In the solenoid of a prize claw, a moving core is pulled up 24 mm to close the fingers. Measure upward from the stop lip on which it rests: it slides in a brass sleeve bored 20 mm, passes the lip's 14.5 mm hole, and 30 mm below carries a finger hub on an M5 screw; above it a fixed steel pole is hollowed to a cone, 20 mm wide at 60 mm and 12 mm at 80 mm, with a 1.6 mm brass washer between. A light return spring, 8 mm across with 24 turns of 0.6 mm wire, seats at 94 mm inside the pole; the pull is about 45 N, the coil runs hot, games follow one another all day, and 200 are needed a year.

The core must conduct magnetism and slide truly round, so I turn it from free-cutting steel, which is soft enough magnetically, and chrome plate it against wear.

The body is 19.92 mm across, 0.08 mm less than the sleeve. Its top, 54.4 mm above the lip, leaves exactly 24 mm of stroke plus the washer.

A flat core would start 25.6 mm from a flat pole, where the pull is weak. I taper the upper 20 mm to 12 mm, to match the pole. The tip's rim then starts about 7 mm from the pole's mouth.

The spring needs room. Without a pocket only 15.6 mm would remain for it when the core is up, and its wire alone fills 14.4. A pocket 9 mm wide and 20 mm deep makes that 35.6 mm.

Below the shoulder a 14 mm rod passes the lip and ends 30 mm down, with an M5 thread 12 mm deep. The shoulder lands on the lip.

The model, in build123d:

```python
"""Claw plunger, upright as it works. The stop lip on which it rests lies at z = -108."""

from functools import cache
from build123d import *

END_TAP = 5
END_TAP_DEPTH = 12
CAP_POLE = -28
SEAT_BORE = 9
PLUNGER_D, PLUNGER_ROD, PLUNGER_SHOULDER, POCKET_DEPTH, STROKE = 19.92, 14, -108, 20, 24
CONE_TIP = 12
CONE_LENGTH = 20
RELEASE_T = 1.6
PLUNGER_TOP = CAP_POLE - STROKE - RELEASE_T
SPIDER_PIN = (20, -142)
SPIDER_T = 8
DOWN = (0, 0, -1)
RIGHT = (1, 0, 0)
BACK = (0, 1, 0)
CUT = Mode.SUBTRACT
HANGING = (Align.CENTER, Align.CENTER, Align.MAX)


def facing(x, y, z, way, x_dir=None):
    """A place whose z axis points that way."""
    return Plane((x, y, z), x_dir or (BACK if way[0] else RIGHT), way).location


def drill(spots, d, depth):
    """Holes that enter at each place and run against its z axis."""
    with Locations(*spots):
        Cylinder(d / 2, depth, align=HANGING, mode=CUT)


def half_section(points):
    """A turned piece's outline as (radius, z), ready to revolve about z."""
    with BuildSketch(Plane.XZ) as section:
        Polygon(*points, align=None)
    return section.sketch


PLUNGER_END = SPIDER_PIN[1] + SPIDER_T / 2


@cache
def make_claw_plunger():
    r, rod = PLUNGER_D / 2, PLUNGER_ROD / 2
    with BuildPart() as part:
        revolve(half_section([(0, PLUNGER_END), (rod - 0.5, PLUNGER_END), (rod, PLUNGER_END + 0.5), (rod, PLUNGER_SHOULDER), (r, PLUNGER_SHOULDER), (r, PLUNGER_TOP - CONE_LENGTH),
                              (CONE_TIP / 2, PLUNGER_TOP), (0, PLUNGER_TOP)]), Axis.Z)
        drill([Pos(0, 0, PLUNGER_TOP)], SEAT_BORE, POCKET_DEPTH)
        drill([facing(0, 0, PLUNGER_END, DOWN)], END_TAP, END_TAP_DEPTH)
    return part.part


result = make_claw_plunger()
```
